Design the middle of a robot's turning shoulder. Datum: axis 1 and the base's mounting face; x across, y rearward, z up, in mm.

- Below, at z 196, a gear case: ten M8 on a 204 circle, every 28° from 144°, two at (±56, 191); 8 mm dowels at (0, −100), (78, 108).
- On it a motor, 130 square, 148 tall, centred at y 112. It must lift out upwards.
- Flat cheeks at x ±113 bring 3,000 N m from axis 2 (y −150, z 550).
- Two stop rails, 210 x 60, M8 at x ±92, lie 141 below axis 2, 130 behind and 130 ahead; the front one is turned 5° down about that axis. Each takes 110 kN in a runaway.
- A 32 mm stop pin hangs from z 115 at y −288, loaded 45 kN sideways 44 lower.
- A conduit post, M8, at the rear: x 85, z 335.

200 a year.

The cheeks close both sides, so the box can be a frame that is open left and right. That suits a sand casting in A356-T6, parted at x = 0: every room draws out sideways and no core is needed. Draft makes the walls thickest in the middle and thinnest at the joint faces. The front wall above the floor, the rear wall and the deck all keep about 6 mm there. With its inner face 3 mm further forward, the front wall would come down to 3 between the screw bosses, too thin to pour reliably in sand.

The 3,000 N m has to get from the cheeks into the gear case. A sill about 34 mm thick at the joint faces runs along the floor, with a rib at each end, and takes a row of the cheek screws. Each cheek gets seventeen M10 and two dowels.

The stop rails sit on cast beams that run from cheek to cheek, so the load goes straight into the screws at their ends and not into the deck. A runaway puts about 140 MPa in the beams, so the casting must be heat-treated: A356 yields at about 165 MPa in T6, but at about 85 as cast. A 140 mm square hatch in the deck leaves 5 mm round the motor's square body.

The stop pin gets a socket 75 mm deep in a lug at the front. Its bore takes the side load, and an M16 thread at its end only holds the pin.

CAD program (CadQuery, mm):

```python
"""Shoulder box."""

import math
import cadquery as cq

A2_OUT, A2_UP = 150, 550  # axis 2, ahead of axis 1 and above the mounting face
LIMITS = {1: (-160, 160), 2: (-90, 95), 3: (25, 168), 4: (-270, 270), 5: (-105, 120), 6: (-270, 270)}  # 2 and 3 end just before their buffers
DRAFT = math.tan(math.radians(1.5))
PITCH = {3: 0.5, 4: 0.7, 5: 0.8, 6: 1, 8: 1.25, 10: 1.5, 12: 1.75, 16: 2}
DRILL_POINT = 140
LEAD_IN = 0.5


# A cut is (kind, way, level, points, d, depth, pitch).
def drilled(way, level, points, d, depth):
    return "drill", way, level, points, d, depth, 0


def tapped(way, level, points, d, depth, pitch=0):
    return "tap", way, level, points, d, depth, pitch or PITCH[d]


def reamed(way, level, points, d, depth):
    return "ream", way, level, points, d, depth, 0


def bored(way, level, points, d, depth):
    """A fitted seat with a lead-in."""
    return "bore", way, level, points, d, depth, 0


def sunk(way, level, points, d, depth):
    """A counterbore, spot face or round pocket."""
    return "sink", way, level, points, d, depth, 0


def marked(way, level, point):
    """A mastering mark. It lines up with one on the base where the encoder of axis 1 is set, at zero"""
    return drilled(way, level, [point], 3, 3)


def ring(d, angles, centre=(0, 0)):
    """Points on a pitch circle at these angles."""
    return [(centre[0] + d / 2 * math.cos(math.radians(a)), centre[1] + d / 2 * math.sin(math.radians(a))) for a in angles]


def corners(u, v, centre=(0, 0)):
    return [(centre[0] + a * u, centre[1] + b * v) for a, b in ((1, 1), (-1, 1), (-1, -1), (1, -1))]


def oblong(u0, u1, v0, v1, r):
    """Outlines are lists of circles (u, v, radius), anticlockwise, with a band drawn round them."""
    return [(u1 - r, v1 - r, r), (u0 + r, v1 - r, r), (u0 + r, v0 + r, r), (u1 - r, v0 + r, r)]


CASE_ANGLES = list(range(144, 397, 28))  # screws that go through the gear case
LARGE_REDUCER_LENGTH, LARGE_REDUCER_PCD = 74, 204  # hollow cycloidal reducer 222, 55 to 1, 1250 N m
LARGE_MODULE, LARGE_WHEEL_TEETH, LARGE_PINION_TEETH = 2, 83, 29
LARGE_OFFSET = LARGE_MODULE * (LARGE_WHEEL_TEETH + LARGE_PINION_TEETH) / 2
A1_SEAT = 76
STOP_RADIUS = 288
STOP_D = 32
STOP_LUG = 115
STOP_SOCKET = 75
A2 = (-A2_OUT, A2_UP)
CHEEK_IN = 113
LARGE_CASE_T = 46
LARGE_TAIL, LARGE_DRAIN = LARGE_OFFSET + 92, (0, LARGE_OFFSET + 76)  # on axis 2 the drain lies below the pinion's pocket
LARGE_WINDOW = [(0, 0, 72), (51, LARGE_OFFSET + 51, 16), (*LARGE_DRAIN, 10), (-51, LARGE_OFFSET + 51, 16)]
TAIL_SCREWS, CASE_DOWELS = [(56, LARGE_TAIL - 13), (-56, LARGE_TAIL - 13)], [(0, -100), (78, 108)]
CASE_SCREWS = ring(LARGE_REDUCER_PCD, CASE_ANGLES) + TAIL_SCREWS
LARGE_TOP = LARGE_REDUCER_LENGTH + LARGE_CASE_T
STOP_FACE, STOP_GAP, STOP_ARM = 104, 2, 130
ARM_BUFFER, ARM_BUFFER_PLATE, ARM_BUFFER_SCREWS = (150, 60, 30), (210, 5), [(92, 0), (-92, 0)]
STOP_SEAT = STOP_FACE + STOP_GAP + ARM_BUFFER[2] + ARM_BUFFER_PLATE[1]
STOP_SEATS = [cq.Location(cq.Vector(0, *A2), cq.Vector(1, 0, 0), limit + side * 90) * cq.Location(cq.Vector(0, side * STOP_ARM, -STOP_SEAT))
              for limit, side in zip(LIMITS[2], (1, -1))]
STOP_TROUGH, STOP_TROUGH_DEEP = oblong(-CHEEK_IN - 12, CHEEK_IN + 12, -34, 34, 10), 16  # the front buffer's seat, with room for it to bulge
STOP_THREADS = tapped("+Z", 0, ARM_BUFFER_SCREWS, 8, 17)
BOX_FLOOR, BOX_DECK = A1_SEAT + LARGE_TOP, A2_UP - STOP_SEAT
BOX_SIDE = [(-298, BOX_DECK - 14, 14), (-316, 134, 14), (280, 134, 14), (280, 350, 14), (206, BOX_DECK - 14, 14)]
BOX_ROOM = [(-292, BOX_DECK - 19, 10), (-305, BOX_FLOOR + 29, 10), (275, BOX_FLOOR + 29, 10), (275, 347, 10), (204, BOX_DECK - 19, 10)]  # leaves walls of about 6 at the joint faces
STOP_BEAMS = [[(-236, 390, 20), (-304, 392, 32)], [(12, 385, 22), (-42, 394, 13), (12, 367, 22)]]  # under the buffers: 140 MPa in a runaway
MOTOR_HATCH = oblong(-70, 70, LARGE_OFFSET - 70, LARGE_OFFSET + 70, 12)
MOTOR_HATCH_FLOOR, MOTOR_LID_SCREWS = BOX_DECK - 52, [point for u, v in ((75, 75), (77, 25), (25, 77)) for point in corners(u, v, (0, LARGE_OFFSET))]
BOX_SKIRT = [(-308, BOX_FLOOR - 15, 10), (-315, 60, 10), (275, 60, 10), (275, BOX_FLOOR - 15, 10)]
SILL_TOP = BOX_FLOOR + 37
BOX_SILL, SILL_SCREWS, RIB_SCREWS = oblong(-150, 235, BOX_FLOOR + 2, SILL_TOP, 8), [-140, -78, -10, 38, 85, 150], [(-98, 280), (222, 280)]
BOX_RIBS = [[(y, z, 8), (y, BOX_FLOOR + 24, 14)] for y, z in RIB_SCREWS]
WALL_SCREWS, BEAM_SCREWS = [(203, 388), (-301, 285), (-307, 224), (274, 224), (274, 345)], [(-292, 378), (-252, 379), (12, 390), (12, 362)]
CHEEK_SCREWS = [*WALL_SCREWS, *BEAM_SCREWS, *RIB_SCREWS, *((y, BOX_FLOOR + 17) for y in SILL_SCREWS)]
CHEEK_DOWELS = [(-220, 211), (215, 211)]
BOX_LUGS = [(-290, 334), (267, 160), (-170, BOX_DECK - 27), (268, 308)]  # bolt the casting to its milling fixture
STOP_LUG_HALF, FLOOR_SEAT = 32, (-118, LARGE_TAIL + 4)
BOX_HOSE = (85, 335)
BOX_HOSE_Y = 294
STOP_THREAD = tapped("-Z", STOP_LUG + STOP_SOCKET, [(0, -STOP_RADIUS)], 16, 21)
BOX_CUTS = [*(cut for way, x in (("+X", CHEEK_IN), ("-X", -CHEEK_IN)) for cut in (tapped(way, x, CHEEK_SCREWS, 10, 22), reamed(way, x, CHEEK_DOWELS, 10, 14))),
            tapped("-Z", BOX_FLOOR, CASE_SCREWS, 8, 22), reamed("-Z", BOX_FLOOR, CASE_DOWELS, 8, 11), tapped("+Z", BOX_DECK, MOTOR_LID_SCREWS, 4, 14),
            bored("-Z", STOP_LUG, [(0, -STOP_RADIUS)], STOP_D, STOP_SOCKET), STOP_THREAD, marked("+Y", BOX_HOSE_Y + 3, (0, 140)),
            sunk("+Y", BOX_HOSE_Y + 3, [BOX_HOSE], 24, 3), tapped("+Y", BOX_HOSE_Y, [BOX_HOSE], 8, 12)]
FACING = {"+X": ((0, 1, 0), 90), "-X": ((0, 1, 0), -90), "+Y": ((1, 0, 0), -90), "+Z": ((1, 0, 0), 0), "-Z": ((1, 0, 0), 180)}  # turns +Z to each way


def spot(way, level, point):
    """The point of a face square to an axis, from its two other coordinates."""
    k = "XYZ".index(way[1])
    return cq.Vector(*point[:k], level, *point[k:])


def spots(way, level, points):
    axis, angle = FACING[way]
    return [cq.Location(spot(way, level, p), cq.Vector(*axis), angle) for p in points]


def band(plane, circles, inset=0):
    """Draws a band round the circles on a workplane."""
    rounds = [(u, v, r - inset) for u, v, r in circles]
    if len(rounds) == 1:
        u, v, r = rounds[0]
        return plane.moveTo(u, v).circle(r)
    ways = [math.atan2(vb - va, ub - ua) - math.acos((ra - rb) / math.hypot(ub - ua, vb - va))
            for (ua, va, ra), (ub, vb, rb) in zip(rounds, rounds[1:] + rounds[:1])]

    def rim(k, way):
        u, v, r = rounds[k]
        return u + r * math.cos(way), v + r * math.sin(way)
    outline = plane.moveTo(*rim(0, ways[-1]))
    for k, way in enumerate(ways):
        sweep = (way - ways[k - 1]) % math.tau
        outline = outline.threePointArc(rim(k, way - sweep / 2), rim(k, way)).lineTo(*rim((k + 1) % len(ways), way))
    return outline.close()


def pad(circles, start, end):
    """Extrudes an outline upwards."""
    return band(cq.Workplane("XY", origin=(0, 0, start)), circles).extrude(end - start)


def parted(circles, half, way=1):
    """A cast shape across the parting at x = 0: fullest there, or with way -1 narrowest."""
    sections = [band(cq.Workplane("YZ", origin=(x, 0, 0)), circles, way * DRAFT * abs(x)).val() for x in (-half, 0, half)]
    return cq.Workplane(obj=cq.Solid.makeLoft(sections, True))


def pilot_hole(kind, d, depth, pitch):
    """Diameter and depth of the drill that goes first."""
    return {"drill": (d, depth), "tap": (round(d - pitch + 0.01, 1), depth + 3 * pitch),
            "ream": (d - (0.2 if d < 13 else 0.5), depth + 0.5)}[kind]


def machine(part, cuts, seat=cq.Location()):
    """Takes holes, threads, seats and counterbores out of the part."""
    for kind, way, level, points, d, depth, pitch in cuts:
        if kind in ("sink", "bore"):
            contour = [(0, -depth), (d / 2, -depth)]
        else:
            drill_d, drill_depth = pilot_hole(kind, d, depth, pitch)
            contour = [(0, -drill_depth - drill_d / 2 / math.tan(math.radians(DRILL_POINT / 2))),
                       (drill_d / 2, -drill_depth), (drill_d / 2, -depth), (d / 2, -depth)]
        contour += [(d / 2, -LEAD_IN), (d / 2 + LEAD_IN, 0)] if kind == "bore" else [(d / 2, 0)]
        contour = list(dict.fromkeys([*contour, (0, 0)]))  # a plain drilled hole has no step
        tool = cq.Workplane("XZ").polyline(contour).close().revolve(360, (0, 0, 0), (0, 1, 0)).val()
        part = part.cut(cq.Compound.makeCompound([tool.moved(seat * place) for place in spots(way, level, points)]))
    return part


def block(x0, x1, y0, y1, z0, z1):
    return cq.Workplane("XY").box(x1 - x0, y1 - y0, z1 - z0, centered=False).translate((x0, y0, z0))


hollow = parted(BOX_ROOM, CHEEK_IN, -1).union(parted(BOX_SKIRT, CHEEK_IN, -1))
for points, r in ((WALL_SCREWS, 22), (RIB_SCREWS, 19), (CHEEK_DOWELS, 15)):
    for point in points:
        hollow = hollow.cut(parted([(*point, r)], CHEEK_IN))
for outline in (BOX_SILL, *BOX_RIBS, *STOP_BEAMS):
    hollow = hollow.cut(parted(outline, CHEEK_IN))

casting = parted([(u, v, r + DRAFT * CHEEK_IN) for u, v, r in BOX_SIDE], CHEEK_IN).cut(hollow)
casting = casting.union(parted(oblong(-326, STOP_LUG_HALF - STOP_RADIUS, STOP_LUG - 3, BOX_FLOOR + 32, 6), STOP_LUG_HALF))
for point in BOX_LUGS:
    casting = casting.union(parted([(*point, 23)], 6)).cut(parted([(*point, 4)], 6, -1))

box = (
    casting
    .cut(block(-CHEEK_IN, CHEEK_IN, -340, 230, BOX_DECK, BOX_DECK + 10))  # deck
    .cut(block(-CHEEK_IN, CHEEK_IN, *FLOOR_SEAT, BOX_FLOOR - 10, BOX_FLOOR))  # seat of the gear case
    .cut(block(-STOP_LUG_HALF, STOP_LUG_HALF, -330, STOP_LUG_HALF - STOP_RADIUS, STOP_LUG - 10, STOP_LUG))
    .cut(pad(LARGE_WINDOW, BOX_FLOOR, SILL_TOP))
    .cut(pad(MOTOR_HATCH, MOTOR_HATCH_FLOOR, BOX_DECK))
    .cut(band(cq.Workplane(cq.Plane(STOP_SEATS[1])), STOP_TROUGH).extrude(STOP_TROUGH_DEEP))
)
for seat in STOP_SEATS:
    box = machine(box, [STOP_THREADS], seat)
box = machine(box, BOX_CUTS)

result = box
```
